Design the housing of a floating brush head for a robot vacuum. Datum: roller axis and mid-plane.

- Roller: 38 over its bristles, 142 long, 1,200 rpm, 0.12 N m peak.
- Left end, at 75: a drive case closes it. Its peg is 24.5 behind and 8.3 below; its screws are 24.5 ahead and 8.3 below, and 14.5 behind and 20 above.
- Right end: a loose bearing block, 14 wide and 4.9 thick, starts at 74.8 and reaches 7 above the axis. It enters from below.
- Rear: a bellows bonds on at 23.6 behind, round an opening of 60 × 13 that starts 5 above the axis.
- Pivots: cradles of 5.24 bore, 48 ahead and 3 above, between 50.2 and 54.5 each side, open outward and upward; clips shut them from above. The head swings 2° down and 4.5° up.
- Down stop: sills 1.3 below the axis, 31.6 to 33.6 ahead, in notches from 54.5 to 58.5.
- Below: a guard bears on the housing 12 below the axis. Its four barbs catch at ±45, 23.7 from the axis and 3 below it.

50,000 a year.

A brush tunnel should follow the roller closely, so that the air sweeps it. The inside radius is 20.5 mm, which leaves 1.5 mm round the bristles, and the wall is 2 mm. ABS suits a piece that only bears swinging trunnions, and injection moulding gives all the seats at once.

The right end is closed and the left end open. The tunnel's walls are drafted to open downward, so its core draws out below; a slide at the left end forms the holes for the drive case's peg and screws, and another slide forms the air duct at the rear. The duct ends in a flange wide enough to bond the bellows to.

Two arms, 3 mm thick, reach forward to 5 mm trunnions on their inner faces, and their undersides land on the sills. Inside the right end, guides 14.8 mm apart at the roller's axis and a stop rib locate the bearing block. Ledges take the guard's barbs, and ribs beside them keep the guard from sliding sideways.

The model, in CadQuery:

```python
"""Brush tray. x to the right, y forward, z up; the origin is on the floor, 19 below the middle of the roller's axis."""

import cadquery as cq

DRAFT = 0.7
CORNER_R, ROOT_R = 1, 0.6  # inside corners between walls, and the roots of ribs and bosses
THIN = 2  # the tray's wall
SMALL_PILOT = 1.7
SIDES = (-1, 1)  # left, right
ROLLER_Z = 19
TRAY_X, TRAY_Z, TRAY_R = (-75, 82), 7, 20.5
TRAY_SPRUE_Z = ROLLER_Z + 23  # a pad on the crown, level with the upper boss
HEAD_PIVOT = (48, 22)
TRUNNION_D = 5
HEAD_ARM_X = (55, 58)
HEAD_ARM_R = 3.7
HEAD_ARM_STEP = (26, 26.6)  # y of the foot and the top of the step under each arm
MOUTH_Y = -23.6
INLET = (30, 24, 37)  # half width and heights of the dust inlet
CATCH_X = 45
CATCH_Z = 16
DRIVE_PEG, DRIVE_SCREWS = (24.5, -8.3), [(-24.5, -8.3), (14.5, 20)]


def prism(x0, x1, y0, y1, z0, z1):
    """A block extruded up from z0, where it has its size, to z1, with draft."""
    return (
        cq.Workplane("XY", origin=((x0 + x1) / 2, (y0 + y1) / 2, z0))
        .rect(x1 - x0, y1 - y0)
        .extrude(z1 - z0, taper=DRAFT)
    )


DRIVE = cq.Plane((TRAY_X[0], 0, ROLLER_Z), (0, -1, 0), (-1, 0, 0))  # x rearward, y up, z to the left


def tray_section(r, low):
    top = ROLLER_Z + r
    return (
        cq.Sketch()
        .polygon([(-r - 0.3, low), (r + 0.3, low), (r - 0.1, top), (0.1 - r, top), (-r - 0.3, low)])
        .vertices(">Y")
        .fillet(r - 0.2)
    )


def tray_room(grow=0):
    return (
        cq.Workplane("YZ", origin=(-90, 0, 0))
        .placeSketch(tray_section(TRAY_R + grow, TRAY_Z - 1))
        .extrude(180)
        .intersect(prism(-100, TRAY_X[1] - THIN + grow, -40, 40, TRAY_Z - 1, 50))
        .faces(">X")
        .edges("not <Z")
        .fillet(CORNER_R)
    )


def tray_throat():
    half, low, high = INLET
    sides = (
        cq.Workplane("ZX", origin=(0, MOUTH_Y - 1, 30))
        .rect(60, 2 * half)
        .extrude(1 - MOUTH_Y, taper=DRAFT)
    )
    return (
        cq.Workplane("YZ", origin=(-40, 0, 0))
        .polyline([(MOUTH_Y - 1, low), (-10, low + 0.3), (-2, high - 0.4), (MOUTH_Y - 1, high)])
        .close()
        .extrude(80)
        .intersect(sides)
    )


(left, right), (half, low, high), (y, z) = TRAY_X, INLET, HEAD_PIVOT

tray = (
    cq.Workplane("YZ", origin=(left - 1, 0, 0))
    .placeSketch(tray_section(TRAY_R + THIN, TRAY_Z))
    .extrude(right - left + 2)
    .union(cq.Workplane("XY", origin=(0, 0, ROLLER_Z)).circle(2).extrude(TRAY_SPRUE_Z - ROLLER_Z))
)

# duct to the container, with a flange for the bellows
tray = tray.union(prism(-half - 2.4, half + 2.4, MOUTH_Y - 1, -4, low - 2.2, high + THIN))
tray = tray.union(prism(-half - 4, half + 4, MOUTH_Y - 1, MOUTH_Y + 2.2, low - 4, high + 4))

# bosses for the drive case, ledges for the guard's catches, and the ribs beside them that keep the guard from sliding
for u, v in (DRIVE_PEG, *DRIVE_SCREWS):
    tray = tray.union(prism(left - 1, left + 8, -u - 3.1, -u + 3.1, TRAY_Z if v < 0 else 30, ROLLER_Z + v + 3))
for s in SIDES:
    tray = tray.union(prism(s * CATCH_X - 5, s * CATCH_X + 5, -23.7, 23.7, TRAY_Z, CATCH_Z))
tray = (
    tray.intersect(prism(left - 5, right, -40, 40, TRAY_Z, 60))
    .cut(cq.Workplane("XY", origin=(left - 5, 0, 0)).box(5, 80, 60, centered=(False, True, False)))
    .cut(cq.Workplane("XY", origin=(0, -40, 0)).box(2 * half + 10, 40 + MOUTH_Y, 60, centered=(True, False, False)))
)
ribs = (
    cq.Workplane("XY", origin=(0, 0, TRAY_Z))
    .pushPoints([(side * CATCH_X + s * 5.1, 0) for side in SIDES for s in SIDES])
    .rect(1.8, 51)
    .extrude(CATCH_Z + 1 - TRAY_Z, taper=DRAFT)
)
tray = tray.union(ribs)

# arms by which the head trails, with the trunnions on their inner faces
arm = (
    cq.Sketch()
    .polygon([
        (TRAY_R, TRAY_Z),
        (HEAD_ARM_STEP[0], TRAY_Z),
        (HEAD_ARM_STEP[1], z - HEAD_ARM_R),
        (y + HEAD_ARM_R, z - HEAD_ARM_R),
        (y + HEAD_ARM_R, z + HEAD_ARM_R),
        (TRAY_R - 2, z + HEAD_ARM_R + 2),
        (TRAY_R, TRAY_Z),
    ])
    .vertices(">X")
    .fillet(HEAD_ARM_R - 0.1)
)
trunnion = (
    cq.Workplane("YZ", origin=(HEAD_ARM_X[0] - 4.4, 0, 0))
    .moveTo(y, z)
    .circle(TRUNNION_D / 2)
    .extrude(5.4)
)
arms = (
    cq.Workplane("YZ", origin=(50, 0, 0))
    .placeSketch(arm)
    .extrude(15)
    .intersect(prism(*HEAD_ARM_X, TRAY_R - 3, 60, TRAY_Z, 40))
    .union(trunnion)
    .mirror("YZ", union=True)
)
tray = tray.union(arms)
tray = (
    tray.edges()
    .filter(
        lambda e: abs(abs(e.Center().x) - sum(HEAD_ARM_X) / 2) < 2
        and e.BoundingBox().zlen > 3
        and e.Center().y < TRAY_R + 3
    )
    .fillet(CORNER_R)
)

tray = (
    tray.cut(tray_room())
    .cut(tray_throat())
    .cut(cq.Workplane(DRIVE).pushPoints(DRIVE_SCREWS).circle(SMALL_PILOT / 2).extrude(-6.2))
    .cut(cq.Workplane(DRIVE).pushPoints([DRIVE_PEG]).circle(2.5 / 2).extrude(-5))
)

# guides for the roller's bearing block, and its stop, set back from the block's inner face to clear the mark of its moulding gate
stop = (
    cq.Workplane("YX", origin=(right - 3.3, 0, 42))
    .rect(1.8, 4.6)
    .extrude(42 - (ROLLER_Z + 7.05), taper=DRAFT)
)
guides = (
    cq.Workplane("YX", origin=(right - 4.1, 0, 42))
    .pushPoints([(s * 8.25, 0) for s in SIDES])
    .rect(2.3, 6.2)
    .extrude(42 - TRAY_Z, taper=DRAFT)
    .union(stop)
    .intersect(tray_room(1))
)
tray = tray.union(guides)
tray = (
    tray.edges()
    .filter(
        lambda e: e.geomType() == "LINE"
        and abs(e.Center().x - right + THIN) < 0.5
        and e.BoundingBox().zlen > 10
    )
    .filter(lambda e: abs(e.Center().y) < 1 or 8 < abs(e.Center().y) < 10)  # not in the corners that the block fills
    .fillet(ROOT_R)
)

result = tray
```
